The left front of a robot's belly needs a cover over boards and cables. Measure from the robot's middle, from the front face of its trunk plate, and upward from a lower M4 thread in that plate, which lies 30 mm to the side. A second M4 thread lies 62 mm to the side and 260 mm up, and is hidden later by the chest. The outside is given as flat facets: at 8 mm height the belly reaches 48 mm forward and 82 mm sideways, at 270 mm height 92 and 117 mm. Cables stand 56 mm ahead of the plate at 100 mm height, and 81 mm at 226 mm. From 76 mm up, a battery shelf and the packs fill the space behind the plate's face. Below the shelf, a rear cover meets this one 54 mm behind that face. Where the trunk plate passes the belly's underside, it reaches 61 mm to the side. A trim plate glued on the front hides the joint at the middle. Nothing but a push by hand loads it, and ten a year are needed.

Ten covers a year with a deep post inside call for a process without tools, so I sinter this one in PA12 and paint it. The wall is 2.5 mm, and the facets' edges stiffen it.

Two screws hold it. At the bottom a 4 mm lip hangs down in front of the trunk plate and takes the lower one, in the open. At the top a hollow post, 13 mm thick, reaches from the skin back to the plate. The screw's head sinks down it until 4 mm of material are left, so a short M4 does, and the post also props the cover against a push.

The flank wraps round to the robot's side only below the battery shelf. From 62 mm up it stops 1 mm ahead of the plate's face, clear of shelf and packs.

The floor is cut away where the trunk plate comes through. At the middle the edge is plain, since the trim plate covers it.

The part in CadQuery (millimetres):

```python
"""Abdomen cover left. Drawn in its place on the robot, which faces -y and has its left at +x.
The origin is at the robot's middle, 54 mm behind the trunk plate's front face and 912 mm below the lower thread."""

import cadquery as cq

M4_CLEAR = 4.5
M4_SINK = 7.8
WALL = 2.5
SEAM = 0.3
COVER_GRIP = 4
RIB_Y = 48
RIB_T = 6
SHELF_Z = 988
ABDOMEN_TOP = 1172
ABDOMEN_SCREW_X = 62
ABDOMEN_SCREW_Z = 912
ABDOMEN_Z = 920
ABDOMEN = {ABDOMEN_Z: [(50, -102), (63, -97), (82, -80)], ABDOMEN_TOP + 10: [(73, -146), (86, -141), (117, -113)]}


def block(x0, x1, y0, y1, z0, z1):
    return cq.Workplane("XY", origin=(x0, y0, z0)).box(x1 - x0, y1 - y0, z1 - z0, centered=False)


def abdomen_body(inset=0.0):
    """Flat facets that taper down to the waist."""
    wires = []
    for z, half in ABDOMEN.items():
        corners = half + [(half[-1][0], 40)]
        corners += [(-x, y) for x, y in corners[::-1]]
        wire = cq.Wire.makePolygon([cq.Vector(x, y, z) for x, y in corners], close=True)
        wires.append(wire.offset2D(-inset, "intersection")[0] if inset else wire)
    return cq.Workplane(obj=cq.Solid.makeLoft(wires, True))


def abdomen_quarter(top):
    """Drawn left in front of the front trunk plate: screwed to it at the top, under the chest, and by a lip at the bottom."""
    y = -RIB_Y - RIB_T
    face = cq.Workplane("XZ", origin=(0, y, 0))
    grip = face.workplane(offset=COVER_GRIP)

    cavity = abdomen_body(WALL).intersect(block(-500, 500, -500, 500, ABDOMEN_Z + WALL, 1200))
    lip = block(-38, 38, y - COVER_GRIP, y, ABDOMEN_SCREW_Z - 6, ABDOMEN_Z + 1).edges("|Y").fillet(3)

    # Hollow post from the cover down to the trunk plate
    post = face.center(ABDOMEN_SCREW_X, top).circle(6.5).extrude(140).intersect(abdomen_body(WALL / 2))

    return (
        abdomen_body()
        .cut(cavity)
        .cut(block(-66, 66, y, 50, ABDOMEN_Z - 1, ABDOMEN_Z + 5))
        .cut(block(-150, 150, y - 1, 50, SHELF_Z - 14, 1200))
        .union(lip)
        .cut(face.center(30, ABDOMEN_SCREW_Z).circle(M4_CLEAR / 2).extrude(COVER_GRIP))
        .union(post)
        .cut(face.center(ABDOMEN_SCREW_X, top).circle(M4_CLEAR / 2).extrude(140))
        .cut(grip.center(ABDOMEN_SCREW_X, top).circle(M4_SINK / 2).extrude(140 - COVER_GRIP))
        .intersect(block(0.1, 200, -200, -SEAM, 900, top + 9))  # the seam lies under the belly plate
    )


result = abdomen_quarter(ABDOMEN_TOP)
```
